- Function: close the fingertip end of a water-filled silicone tube that bends a finger.
- The tube's bore is a flat oval, 14 x 9 mm with 4 mm corners; its wall is 2 mm of soft silicone.
- The outer face lies flush with the tube's end, where a thin cover is bonded over both.
- Pressure: 3.45 bar at work, 3.8 bar at most, on and off at every grasp.
- No clamp fits inside the finger pocket, and the cover must not be counted on to hold it in.
- The tube's end must stay soft, since it bears on a fingertip pocket.
- 100 a year.

A silicone plug bonds to the silicone tube with silicone adhesive and stretches with it, so no hard edge works at the joint. It is 6 mm long and cut by laser from sheet of that thickness, which needs no mould. The laser leaves silica dust on the cut sides, which are the faces that bond, so they are brushed, wiped with isopropanol and left to dry before the adhesive goes on.

At 3.8 bar the water pushes on 112 mm² of bore with 43 N. The bond runs 39 mm round and 6 mm deep, about 235 mm², so it carries 0.18 N/mm² in shear. That is low for a silicone bond.

The outline follows the bore but is 0.05 mm smaller all round, 13.9 x 8.9 mm, to leave a film of adhesive. The sides are straight, so the whole length bonds.

The part in CadQuery (millimetres):

```python
"""Tip cap. Its outer face is at z = 6. Heights (y) count from the underside of the thin silicone skin round the tube, so the bore's middle is at y = 7."""

import cadquery as cq

BORE_W, BORE_H, BORE_R, WALL, SKIN = 14, 9, 4, 2, 0.5
OUTSIDE = WALL + SKIN  # from the bore to the surface of the 0.5 mm skin round the tube
TIP_CAP = 6
BOND = 0.05

cap = (
    cq.Workplane("XY")
    .center(0, OUTSIDE + BORE_H / 2)
    .rect(BORE_W - 2 * BOND, BORE_H - 2 * BOND)
    .extrude(TIP_CAP)
    .edges("|Z")
    .fillet(BORE_R - BOND)
)

result = cap
```
